This is the cutting deck of a radio-controlled brush mower: it covers the blade and carries the engine. Datum: the crankshaft's axis and the deck's upper face.

The blade sweeps 550 mm, its cutting edge 58 mm below the datum face. A raised engine pan stands on the deck, from 240 behind to 125 ahead and 197 to each side. Four hanger lugs with 70 mm feet stand 222 to each side, centred 91 ahead and 177 behind. Engine and generator weigh 19 kg with their pulleys and belt.

From below, a fitter must reach three M10 engine bolts on a 203 circle (one due left), a 117.5 mm pulley on the crankshaft, and a 76.5 mm one 184 away, 145 degrees round from forward toward the left, which moves 16 mm either way. A cover will be made to suit.

The frame's sides are 594 apart, and a frame tube passes 315 behind the axis. Rubber guards hang at the front on eleven M6 bolts, 53 apart and 19 down. Stones fly at 80 m/s.

Stones decide the shape: steel at the sides and back, with rubber only where the brush comes in. Side skirts and rear wall are 63 mm deep, 5 mm below the cutting edge. The front lip is 32 mm deep, enough for the guards' bolts.

One laser-cut sheet of 3 mm S235 is bent four times, and only the two rear corners need a seam. The deck is 580 mm wide, 7 mm clear of the frame on each side and 12 mm clear of the blade inside. It is 610 mm long and ends 20 mm before the frame tube. The skirts' lower front corners have a 48 mm radius, so that they slide up on a hump.

The opening is a taut line round the three engine bolts, with 22 mm round each, and the smaller pulley, with 60 mm round its centre for its 38 mm radius and 16 mm of movement. The large pulley passes with 14 mm to spare. Five holes round it take clinch nuts for the cover. Whether 3 mm stops every stone is to be tested.

CAD program (OpenSCAD, mm):

```openscad
// Deck. The rear wall and the skirts reach below the blade, and their two corners are seam-welded.

$fn = 192;
eps = 0.01;

SIDES = [-1, 1];
CLEAR_6 = 6.6;  // clearance hole for M6

function polar(centre, radius, angle) =
    [centre[0] + radius * cos(angle), centre[1] + radius * sin(angle)];

HEAVY = 6;
MEDIUM = 3;
DECK_FRONT = 315;
DECK_BACK = -295;
DECK_HALF = 290;
DECK_SKIRT = 63;
SKIRT_CORNER = 48;
DECK_LIP = 32;
DECK_RELIEF = 9;
CORNER_GAP = 0.5;
GUARD_BOLTS = [-265 : 53 : 265];
GUARD_BOLT_DOWN = 19;
ENGINE_CIRCLE = 203;
ENGINE_ANGLES = [90, 210, 330];
BELT_CENTRES = 183.6;
BELT_ANGLE = 145;
ORIGIN = [0, 0];
GENERATOR = polar(ORIGIN, BELT_CENTRES, BELT_ANGLE);

function arc(centre, radius, start, end, steps = $fn / 4) =
    [for (k = [0 : steps]) polar(centre, radius, start + (end - start) * k / steps)];

// The section of a bent sheet with its top at zero and a flange down at each end; radius is inside.
module folded(left, right, left_down, right_down, thickness, radius) {
    outer = radius + thickness;
    left_bend = [left + outer, -outer];
    right_bend = [right - outer, -outer];
    polygon(concat(
        [[left, -left_down]],
        arc(left_bend, outer, 180, 90),
        arc(right_bend, outer, 90, 0),
        [[right, -right_down], [right - thickness, -right_down]],
        arc(right_bend, radius, 0, 90),
        arc(left_bend, radius, 90, 180),
        [[left + thickness, -left_down]]
    ));
}

// The taut line round circles [centre, radius].
module loop(circles) {
    hull()
        for (c = circles)
            translate(c[0]) circle(c[1]);
}

CLINCH_HOLE = 8.7;

ENGINE_BOLTS = [for (angle = ENGINE_ANGLES) polar(ORIGIN, ENGINE_CIRCLE / 2, angle)];
OPENING = [[ENGINE_BOLTS[0], 22], [GENERATOR, 60], [ENGINE_BOLTS[1], 22], [ENGINE_BOLTS[2], 22]];
COVER_SCREW_OUT = 14;
COVER_SCREWS = [
    for (s = [[0, 45], [1, 100], [1, 185], [2, 235], [3, 290]])
        polar(OPENING[s[0]][0], OPENING[s[0]][1] + COVER_SCREW_OUT, s[1])
];

back = DECK_BACK + DECK_RELIEF;
front = DECK_FRONT - DECK_RELIEF;
rear_half = DECK_HALF - MEDIUM - CORNER_GAP;

// The top with its side skirts, rounded at their lower front corners.
module skirts() {
    difference() {
        translate([back, 0, 0])
            rotate([90, 0, 90])
                linear_extrude(height = front - back)
                    folded(-DECK_HALF, DECK_HALF, DECK_SKIRT, DECK_SKIRT, MEDIUM, MEDIUM);
        translate([front - SKIRT_CORNER, 0, SKIRT_CORNER - DECK_SKIRT])
            rotate([90, 0, 0])
                linear_extrude(height = 2 * (DECK_HALF + eps), center = true)
                    difference() {
                        translate([0, -SKIRT_CORNER - eps])
                            square(SKIRT_CORNER + eps);
                        circle(SKIRT_CORNER);
                    }
    }
}

// The top with its rear wall and front lip.
module ends() {
    rotate([90, 0, 0])
        linear_extrude(height = 2 * (DECK_HALF - DECK_RELIEF), center = true)
            folded(DECK_BACK, DECK_FRONT, DECK_SKIRT, DECK_LIP, MEDIUM, MEDIUM);
}

// The rear wall and the skirts meet below the corner reliefs.
module rear_corners() {
    translate([DECK_BACK, -rear_half, -DECK_SKIRT])
        cube([MEDIUM, 2 * rear_half, DECK_SKIRT - DECK_RELIEF]);
    for (side = SIDES)
        translate([DECK_BACK, side * (DECK_HALF - MEDIUM / 2) - MEDIUM / 2, -DECK_SKIRT])
            cube([2 * DECK_RELIEF, MEDIUM, DECK_SKIRT - DECK_RELIEF]);
}

module deck() {
    difference() {
        union() {
            skirts();
            ends();
            rear_corners();
        }
        translate([0, 0, -MEDIUM - eps])
            linear_extrude(height = MEDIUM + 2 * eps) {
                loop(OPENING);
                for (screw = COVER_SCREWS)
                    translate(screw) circle(d = CLINCH_HOLE);
            }
        for (y = GUARD_BOLTS)
            translate([DECK_FRONT - HEAVY, y, -GUARD_BOLT_DOWN])
                rotate([0, 90, 0])
                    cylinder(d = CLEAR_6, h = HEAVY + eps);
    }
}

deck();
```
